The back of a ball-shaped robot head, below the crown, needs a shell that also forms the rear of the neck and ties the face to the head's metal carrier.

Positions are from the head's centre: x across, y up, z to the rear. Ball radius 59.
- Carrier: an upright tab with its rear face at z = 27.5 and M2 threads at (±5.5, -28).
- Face shell: meets at z = 0. Its bosses, 4.4 mm across, end at (±36, -29), z = -8, and take 2.2 mm tapping screws driven from behind.
- Crown: its rim rises 13° to the rear and carries a lip 74 mm wide, which hangs 2 mm below it.
- Side shells, screwed to the carrier, begin at x = ±44.7, inner radius 57, and need a lip beneath them.
- Neck opening: radius 27.2 behind and 24.7 in front, down to y = -68.5. The head turns in it by 60° each way.
- Load: up to 50 N from a hand on the head, straight down at z = 10.
- Quantity: 5,000 a year.

All four screws are driven from behind, so the shell is drawn backward and its screw tubes lie along the draw. ABS, 2 mm thick, suits an indoor housing.

Two tubes, 7.2 mm across, land on the carrier's tab. If they take the whole 50 N, each screw carries 25 N across its axis. The hand also presses 17.5 mm ahead of the tab, and the tubes tip on their edges, 3.6 mm from the screws: 50 × 17.5 / (2 × 3.6) = 122 N of pull in each. Under a 4 mm head on a 2.4 mm hole, 8 mm², that is 15 MPa; ABS yields at about 40 MPa, so it holds there. It wouldn't where the tubes leave the wall, 39 mm behind the hand: 50 × 39 / 2 = 975 N mm bends the 2 mm wall round each root, 7.7 mm across, to 6 × 975 / (π × 7.7 × 2²) = 60 MPa. So the side shells must share the load: the lips come to rest in them after about 0.2 mm. They bear toward the head's centre, which leaves the tubes 50 × 10 / 27.5 = 18 N, or 9 N each at 22 mm from the wall: 12 MPa. Two more run forward past the seam to the face's bosses. Each ends in a socket 0.8 mm deep that centres the boss, so the seam lines up before the screw bites.

Along the upper rim, a rebate takes the crown's lip. At the sides, the shell ends 0.2 mm short of its neighbours, and lips reach 2.8 mm under them.

The neck's rear half has a radius of 23.7 mm, which leaves 3.5 mm to the opening behind, and 1 mm in front, where its flanks pass as the head turns. A notch 8.5 mm long is cut in each of its flanks, just behind the seam.

The model, in build123d:

```python
"""Nape. The origin is the head's centre, with X across, Y to the rear and Z up: the brief's y is Z here, and its z is Y.
Only the screws and their tubes are given in the brief's axes; REAR turns them into place.

The heights in NECK_FOOT and NECK_NOTCH are from the floor, where the head's centre is at HEAD_Z.
"""

import math
from build123d import *

HEAD_Z, HEAD_R = 386, 59
WALL = 2
DRAFT, BOSS_DRAFT = 1, 0.6
SMALL = dict(clear=2.4, bore=4.8, tube=7.2, boss=4.4, pilot=1.7)  # M2 and 2.2 tapping screws
SEAT, SOCKET = 1.8, 0.8  # floor under a screw's head; recess that centres the mating boss
LAP, LAP_HIGH, LAP_PLAY = (0.95, 1.85), 2, 0.05  # the lip along a seam: from the outer skin to its two faces
NECK_R = 23.7
NECK_FOOT = 317.5
BAND, LIP, LIP_R = 44.5, 47.5, (55.2, 56.9)  # half width of the middle band; its lip under the sides
BROW = 13  # degrees by which the crown dips in front
CARRIER_TAB = 27.5
NECK_NOTCH = (8.5, 320, 327.5)  # in each side of the skirt, behind the seam: its length, foot and top
NAPE_SCREWS = [(5.5, -28), (-5.5, -28)]
FACE_TIES, TIE_JOINT = [(36, -29), (-36, -29)], 8  # screws from the nape into the face shell
BROW_LAP, NAPE_LAP = 12.5, 37  # half widths of the lips under the crown


def rounded(corners):
    """The circles (x, y, r) that round the corners (x, y, r) of an anticlockwise polygon; r is negative in a hollow corner."""
    circles = []
    for a, b, c in zip(corners[-1:] + corners[:-1], corners, corners[1:] + corners[:1]):
        u, v = ((Vector(q[:2]) - Vector(p[:2])).normalized() for p, q in ((a, b), (b, c)))
        r = math.copysign(b[2], u.cross(v).Z)
        centre = Vector(b[:2]) + Vector(-u.Y - v.Y, u.X + v.X) * (r / (1 + u.dot(v)))
        if all(math.dist(k[:2], (centre.X, centre.Y)) > 1e-6 for k in circles):
            circles.append((centre.X, centre.Y, r))
    return circles


def outline(circles, inset=0):
    """The face inside a band that runs anticlockwise round the circles."""
    pairs = list(zip(circles, circles[1:] + circles[:1]))
    ways = [math.atan2(b[1] - a[1], b[0] - a[0]) - math.asin((b[2] - a[2]) / math.dist(a[:2], b[:2])) for a, b in pairs]
    on = lambda c, t: Vector(c[0] + (c[2] - inset) * math.sin(t), c[1] - (c[2] - inset) * math.cos(t))
    edges = []
    for (a, b), before, way in zip(pairs, ways[-1:] + ways[:-1], ways):
        turn = (way - before) % math.tau - math.tau * (a[2] < 0)
        edges += [Edge.make_three_point_arc(on(a, before), on(a, before + turn / 2), on(a, way)), Edge.make_line(on(a, way), on(b, way))]
    return Face(Wire(edges))


def through(circles, plane, inset=0):
    """A side outline, run right through the piece."""
    return Solid.extrude(plane.offset(-150).location * outline(circles, inset), plane.z_dir * 300)


def across(profile, plane, inset=0):
    """The same, from the corners of a polygon."""
    return through(rounded(profile), plane, inset)


def block(x0, x1, y0, y1, z0, z1):
    return Solid.make_box(abs(x1 - x0), abs(y1 - y0), abs(z1 - z0), Plane((min(x0, x1), min(y0, y1), min(z0, z1))))


def pin(x, y, z0, z1, d, draft=0):
    """A round along Z, of diameter d at z0, that grows by the draft toward z1."""
    plane, grow = Plane((x, y, z0), x_dir=(1, 0, 0), z_dir=(0, 0, z1 - z0)), abs(z1 - z0) * math.tan(math.radians(draft))
    return Solid.make_cone(d / 2, d / 2 + grow, abs(z1 - z0), plane) if draft else Solid.make_cylinder(d / 2, abs(z1 - z0), plane)


def turned(points):
    """A solid of revolution about Z through points (r, z); a point (r, z, "arc") lies on an arc between its neighbours."""
    at, edges = lambda p: Vector(p[0], 0, p[1]), []
    for a, b, c in zip(points, points[1:] + points[:1], points[2:] + points[:2]):
        if len(a) == 2:
            edges.append(Edge.make_three_point_arc(at(a), at(b), at(c)) if len(b) == 3 else Edge.make_line(at(a), at(b)))
    return Solid.revolve(Face(Wire(edges)), 360, Axis.Z)


def ball_arc(radius, r0=None, r1=None, z0=None, z1=None):
    """Points for turned(): an arc of a ball about the origin, between two radii or heights."""
    a, b = (math.asin(r / radius) if z is None else math.acos(z / radius) for r, z in ((r0, z0), (r1, z1)))
    return [(radius * math.sin(t), radius * math.cos(t), *mark) for t, mark in ((a, ()), ((a + b) / 2, ("arc",)), (b, ()))]


def counterbore(x, y, seat, to, size=SMALL):
    return pin(x, y, seat, to, size["bore"], BOSS_DRAFT)


def screw_way(x, y, joint, to, size=SMALL, socket=True):
    """What a screw needs in its tube: counterbore from the side of `to`, clearance hole, and the socket for the boss at `joint`."""
    way = math.copysign(1, to - joint)
    cuts = [counterbore(x, y, joint + way * SEAT, to, size), pin(x, y, joint - way, joint + way * (SEAT + 1), size["clear"])]
    return cuts + [pin(x, y, joint, joint - way * 2, size["boss"] + 0.25, 8)] * socket


CROWN_AT = Rot(BROW, 0, 0)


def band(inset=0, solid=False):
    """The middle of the ball, with a lip on each side; its axis is X."""
    outer = [*ball_arc(LIP_R[1] - inset, z0=LIP - inset, z1=BAND + 0.15 - inset), ball_arc(HEAD_R - inset, z0=BAND - inset, z1=0)[0]]
    inner = [(0, LIP - inset)] if solid else [ball_arc(HEAD_R - WALL, z0=BAND - 5, z1=0)[0], *ball_arc(LIP_R[0], z0=BAND - 3, z1=LIP * LIP_R[0] / LIP_R[1])]
    half = inner + outer
    points = [*half, (HEAD_R - inset, 0, "arc"), *((p[0], -p[1], *p[2:]) for p in half[::-1])] + [(HEAD_R - WALL, 0, "arc")] * (not solid)
    return turned(points).moved(Rot(0, 90, 0) * Rot(0, 0, 60))


def head_lap(side, low, high, rebate=False):
    """Along the crown's rim, in its frame: the lip or its rebate, at the brow (-1) or at the nape (1)."""
    half = (NAPE_LAP if side > 0 else BROW_LAP) + 0.3 * rebate
    ring = pin(0, 0, low, high, 2 * (HEAD_R - LAP[0] + LAP_PLAY * rebate)) - pin(0, 0, -9, 9, 2 * (HEAD_R - WALL - 0.1 - 3 * rebate))
    return ring & block(-half, half, 0, side * 70, -9, 9)


def neck_skirt(inset=0):
    low, r = NECK_FOOT - HEAD_Z, NECK_R - inset
    return turned([(0, low + inset * (1 if inset < 1 else -1)), (r, low + inset * (1 if inset < 1 else -1)), (r, -56.2 + inset / 2), (r + 0.8, -53.9 + inset / 2, "arc"), (r + 2.6, -52.2 + inset / 2), (0, -45)])


def lower_head(front):
    """The white band under the crown, with the neck's skirt: its front or its rear half."""
    shell = band().fuse(neck_skirt() - Solid.make_sphere(HEAD_R - 1)) - neck_skirt(WALL)
    half = block(-70, 70, 0, -70 if front else 70, -80, 70) & block(-70, 70, -90, 90, 0, 140).moved(Pos(0, 0, NECK_FOOT - HEAD_Z + 0.05) * Rot(-DRAFT if front else DRAFT, 0, 0))
    return shell & half & block(-70, 70, -90, 90, -90, 0).moved(CROWN_AT)


REAR = Plane((0, 0, 0), x_dir=(-1, 0, 0), z_dir=(0, 1, 0)).location


def neck_notch():
    long, low, top = NECK_NOTCH[0], NECK_NOTCH[1] - HEAD_Z, NECK_NOTCH[2] - HEAD_Z
    return across([(-3, low, 1), (long, low + 0.3, 1.5), (long, top - 0.6, 4.5), (-3, top, 1)], Plane.YZ) & block(-NECK_R - 2, NECK_R + 2, -9, 20, -90, 0)


with BuildPart() as nape:
    add(lower_head(False))
    add(neck_notch(), mode=Mode.SUBTRACT)
    add(head_lap(1, -LAP_HIGH - 0.2, 1, True).moved(CROWN_AT), mode=Mode.SUBTRACT)
    for x, y in FACE_TIES:
        add(pin(x, y, -TIE_JOINT - SOCKET, 62, SMALL["tube"], BOSS_DRAFT).moved(REAR) & Solid.make_sphere(HEAD_R - 1))
        add([h.moved(REAR) for h in screw_way(x, y, -TIE_JOINT, 62)], mode=Mode.SUBTRACT)
    for x, y in NAPE_SCREWS:
        add(pin(x, y, CARRIER_TAB, 62, SMALL["tube"], BOSS_DRAFT).moved(REAR) & Solid.make_sphere(HEAD_R - 1))
        add([h.moved(REAR) for h in screw_way(x, y, CARRIER_TAB, 62, socket=False)], mode=Mode.SUBTRACT)

result = nape.part
```
